Background: a housing that turns a small telescope's light 90° upward, so that the user looks down into the eyepiece.

- Enters the focuser's socket, made for 24.5 mm barrels, 8 mm deep with open room behind. An M3 screw clamps it 4 mm inside the mouth.
- Takes an eyepiece with a 24.5 mm barrel, 15 mm long, under a 28 mm flange. An M3 thumbscrew with a 9 mm shank must clamp it.
- Mirror: 30 × 24 × 2 mm, front-coated, pressed from behind by double-sided foam tape on a flat cover 26.4 mm wide and 2 mm thick, which is glued in.
- Light: a cone narrowing 0.229 mm per mm to a point 6.4 mm above the eyepiece's seat. It must pass whole.
- Path from the focuser's face to that point: at most 80 mm.
- Turn accurate to 1°.
- Handled in the dark, with dew; 100,000 a year.

A triangular ABS box wastes least path: the mirror lies along its long side, and barrel and socket stand on the short ones. From the focuser's face to the focus is 25.5 + 48.4 = 74 mm.

The mirror rests on the sloping ends of four ribs, so its angle comes from one mould core and not from the cover. The cover has its own recess behind.

The barrel is 14 mm long. Its wall is 2.5 mm where the focuser's screw presses, but at the mouth the cone is 0.229 × 88 = 20.2 mm wide, so the last 5 mm flare to 21.7 mm.

The eyepiece's socket is 24.7 mm wide and 16 mm deep. A boss on its side gives the thumbscrew 6 mm of thread, since the socket's own wall is far too thin to tap. The mould splits between the sides, with slides for the inside, socket and barrel. The side panels are sunk 0.4 mm and textured.

CAD program (CadQuery, mm):

```python
"""Diagonal housing, from the middle of the mirror's face: x toward the focuser, z up to the eyepiece.

MIRROR_AT and DRAW_ENDS are places along the whole telescope; there the focuser's face is at DRAW_ENDS[0] - COLLAR_WALL.
"""

from math import radians, sqrt, tan
import cadquery as cq

DRAFT = 0.6
PLAY = 0.2
DRAW_ENDS = (-96, -37)
COLLAR_WALL = 8
BARREL_D, BARREL_L, BARREL_WALL = 24.5, 14, 2.5  # 0.965 inch accessory barrel
THUMB_THREAD = 3
MIRROR_AT, PRISM_FRONT, PRISM_TOP, PRISM_LEG, PRISM_W, PRISM_WALL = -129.5, 22.5, 14, 44, 30, 2
EYE_SOCKET_R, EYE_SOCKET_TOP, EYE_SCREW_Z, EYE_BOSS = 13.6, 42, 35.5, 18.4
LID_W = 26.4
LID_T = 2
EYE_BARREL = 15
SOCKET_D = BARREL_D + PLAY
PRISM_BACK = (PRISM_LEG - PRISM_FRONT - PRISM_TOP) / sqrt(2)  # from the mirror's face to the open side
COLLAR_AT = DRAW_ENDS[0] - COLLAR_WALL


def lean(depth, angle=DRAFT):
    return depth * tan(radians(angle))


MIRROR_BACK = cq.Plane((0, 0, 0), (1, 0, -1), (-1, 0, -1))  # x along the mirror, z out through the lid


def behind_mirror(distance):
    """All the space further out through the lid than the distance."""
    return cq.Workplane(MIRROR_BACK).workplane(offset=distance).rect(200, 200).extrude(100)


def diagonal_room(width):
    """The inside, open downward and to the back."""
    x, z = PRISM_FRONT - PRISM_WALL, PRISM_TOP - PRISM_WALL
    return (
        cq.Workplane("XY", origin=((x - 30) / 2, 0, z - 50))
        .rect(x + 30 + 2 * lean(50), width + 2 * lean(50))
        .extrude(50, taper=DRAFT)
    )


def triangle(inset, r):
    x, z, leg = PRISM_FRONT - inset, PRISM_TOP - inset, PRISM_LEG - (2 + sqrt(2)) * inset
    return cq.Sketch().polygon([(x, z), (x - leg, z), (x, z - leg), (x, z)]).vertices().fillet(r)


drilled = True

half, bore = PRISM_W / 2, BARREL_D / 2
collar = COLLAR_AT - MIRROR_AT
end = collar + BARREL_L

body = cq.Workplane("XZ").placeSketch(triangle(0, 0.7)).extrude(half, taper=DRAFT, both=True)

eye_socket = (
    cq.Workplane("XZ")
    .moveTo(0, PRISM_TOP - 1)
    .lineTo(EYE_SOCKET_R, PRISM_TOP - 1)
    .lineTo(EYE_SOCKET_R, EYE_SOCKET_TOP - 3.5)
    .lineTo(EYE_SOCKET_R + 0.6, EYE_SOCKET_TOP - 3)
    .lineTo(EYE_SOCKET_R + 0.6, EYE_SOCKET_TOP - 0.4)
    .tangentArcPoint((EYE_SOCKET_R + 0.2, EYE_SOCKET_TOP), relative=False)
    .lineTo(0, EYE_SOCKET_TOP)
    .close()
    .revolve(360, (0, 0, 0), (0, 1, 0))
)
barrel = (
    cq.Workplane("XY")
    .polyline([
        (PRISM_FRONT - 1, 0),
        (PRISM_FRONT - 1, EYE_SOCKET_R),
        (collar, EYE_SOCKET_R),
        (collar, bore),
        (end - 0.5, bore),
        (end, bore - 0.5),
        (end, 0),
    ])
    .close()
    .revolve(360, (0, 0, 0), (1, 0, 0))
)
boss = cq.Workplane("XZ", origin=(0, 7 - EYE_BOSS, EYE_SCREW_Z)).circle(7.6 / 2).extrude(7, taper=2)
web = (
    cq.Workplane("XZ", origin=(0, -11, (PRISM_TOP - 1 + EYE_SCREW_Z) / 2))
    .rect(4.4, EYE_SCREW_Z - PRISM_TOP + 1)
    .extrude(3.4, taper=5)
)
body = body.union(eye_socket).union(barrel).union(boss).union(web)

# four ribs carry the mirror
ribs = (
    cq.Workplane("XY", origin=(0, 0, PRISM_TOP))
    .rarray(14, 25, 2, 2)
    .rect(2, 4)
    .extrude(-24, taper=DRAFT)
    .cut(behind_mirror(0))
)
body = body.cut(diagonal_room(PRISM_W - 5.4).cut(ribs))

# seat of the lid
body = body.cut(diagonal_room(LID_W + PLAY).intersect(behind_mirror(PRISM_BACK - LID_T)))

eye_top = cq.Workplane("XY", origin=(0, 0, EYE_SOCKET_TOP))
body = body.cut(eye_top.circle(SOCKET_D / 2).extrude(-(EYE_BARREL + 1)))
body = body.cut(
    eye_top.circle((BARREL_D - 2.5) / 2).extrude(-(EYE_SOCKET_TOP - PRISM_TOP + 2.5), taper=DRAFT)
)

waist = bore - BARREL_WALL  # the wall is thick under the focuser's screw, and the mouth flares to pass the cone of light
body = body.cut(
    cq.Workplane("XY")
    .polyline([
        (PRISM_FRONT - 2.5, 0),
        (PRISM_FRONT - 2.5, waist - lean(end - PRISM_FRONT)),
        (end - 5, waist),
        (end, bore - 1.4),
        (end, 0),
    ])
    .close()
    .revolve(360, (0, 0, 0), (1, 0, 0))
)

if drilled:
    body = body.cut(
        cq.Workplane("XZ", origin=(0, -EYE_BOSS, EYE_SCREW_Z)).circle(THUMB_THREAD / 2).extrude(-7)
    )

# sunk side panels, with a texture of small pyramids
stud_points = [
    (PRISM_FRONT - 2.8 - 2 * i, PRISM_TOP - 2.8 - 2 * k) for i in range(18) for k in range(18 - i)
]
for way in (1, -1):
    panel = (
        cq.Workplane("XZ", origin=(0, -way * half, 0))
        .placeSketch(triangle(1.4, 0.4))
        .extrude(-way * 0.4, taper=10)
    )
    studs = (
        cq.Workplane("XZ", origin=(0, -way * (half - 0.5), 0))
        .pushPoints(stud_points)
        .rect(1.8, 1.8)
        .extrude(way * 0.5, taper=50)
    )
    body = body.cut(panel).union(studs, clean=False)

result = body
```
